A robot arm lets a dead fly fall, and this part guides it into a small fuel cell. Visitors should be able to follow the fly down. Staff pull the part out by hand to clean it.

The datum is the axis of the cell's throat, at the cell's top face. The throat is 12 mm in diameter with walls 8 mm long. Behind the axis, at 10.5 mm, a flat plate rises 19 mm above the cell; in front, at 17.5 mm, another as high. Two round spacers, 6 mm thick, join the plates 14 mm above the cell and 17.5 mm either side of the axis. A lower frame begins 11 mm in front and rises 9 mm, with a central notch 17 wide and 3 deep. Two terminals, 6 mm high, begin 5.6 mm either side, the right one 8.7 in front and the left one 9.6.

The fly, up to 7 mm long, is let go 10 mm above the plates' tops and about 5 mm in front of the axis. Between catches the arm waits there, with its gripper 4.5 mm above the plates' tops. The part gets wet. Quantity: one.

A fly dropped from a moving arm needs the widest mouth that fits. The plates stand 28 mm apart and the spacers leave 29 mm between them, so the funnel's mouth is 27 outside and 24 inside. The gap's middle lies 3.5 mm in front of the throat, within 2 mm of the fly's path, and the cone leans forward by that much.

The funnel rises 19 mm, level with the plates. Low down it is narrow enough to pass the frame, and higher up it uses the notch. A plain cone would clear the right terminal's top by 0.2 mm at most, and the spigot's play lets the funnel shift by as much. So the cone has a relief 0.5 mm deep there, up to 2 mm above the terminal. It keeps at least 0.3 mm clear with the play taken up, and leaves 1.3 mm of the 1.8 mm wall. The bore is 9 mm, wider than the fly is long.

Below, an 11.6 mm spigot drops 5.5 mm into the throat with 0.4 mm of play, and the 14 mm foot rests on the cell. It lifts out without tools, once the forearm has been pushed up clear of it: the spigot must rise 5.5 mm to leave the throat, and the waiting arm leaves only 4.5.

I print it in clear PETG, which doesn't mind the wet. It stands on its mouth. The flattest inner flank is 33° from upright, steep enough to print without support and for a fly to slide.

The part in build123d (millimetres):

```python
"""Receptacle."""

from build123d import *

REAR_TOP = 169
CELL_TOP = 150
THROAT_D = 12
FUNNEL_FOOT_D, FUNNEL_D, FUNNEL_MOUTH, FUNNEL_BORE, FUNNEL_SPIGOT_L, FUNNEL_PLAY, FUNNEL_LEAD_IN = 14, 27, 24, 9, 5.5, 0.4, 0.5
FUNNEL_L, FUNNEL_RIM, FUNNEL_LEAN = REAR_TOP - CELL_TOP, 2, 3.5  # its mouth leans forward, toward -y, under the falling fly
FUNNEL_RELIEF, FUNNEL_RELIEF_AT = 0.5, (2, -7, 8)  # depth and upper inner corner of the relief that clears the right terminal
HANGING = (Align.CENTER, Align.CENTER, Align.MAX)
FUNNEL_SPIGOT_D = THROAT_D - FUNNEL_PLAY


def funnel_cone(foot, mouth):
    with BuildPart() as cone:
        with BuildSketch():
            Circle(foot / 2)
        with BuildSketch(Plane((0, -FUNNEL_LEAN, FUNNEL_L - FUNNEL_RIM))):
            Circle(mouth / 2)
        loft()
        with Locations((0, -FUNNEL_LEAN, FUNNEL_L)):
            Cylinder(mouth / 2, FUNNEL_RIM, align=HANGING)
    return cone.part


outside, inside = funnel_cone(FUNNEL_FOOT_D, FUNNEL_D), funnel_cone(FUNNEL_BORE, FUNNEL_MOUTH)
core = funnel_cone(FUNNEL_FOOT_D - 2 * FUNNEL_RELIEF, FUNNEL_D - 2 * FUNNEL_RELIEF)
with BuildPart() as relief:
    with Locations(FUNNEL_RELIEF_AT):
        Box(FUNNEL_D / 2, FUNNEL_D / 2, FUNNEL_RELIEF_AT[2], align=(Align.MIN, Align.MAX, Align.MAX))
    add(core, mode=Mode.SUBTRACT)
with BuildPart() as funnel:
    Cylinder(FUNNEL_SPIGOT_D / 2, FUNNEL_SPIGOT_L, align=HANGING)
    chamfer(funnel.edges().group_by(Axis.Z)[0], FUNNEL_LEAD_IN)
    add(outside)
    add(relief.part, mode=Mode.SUBTRACT)
    add(inside, mode=Mode.SUBTRACT)
    Cylinder(FUNNEL_BORE / 2, FUNNEL_SPIGOT_L, align=HANGING, mode=Mode.SUBTRACT)

result = funnel.part
```
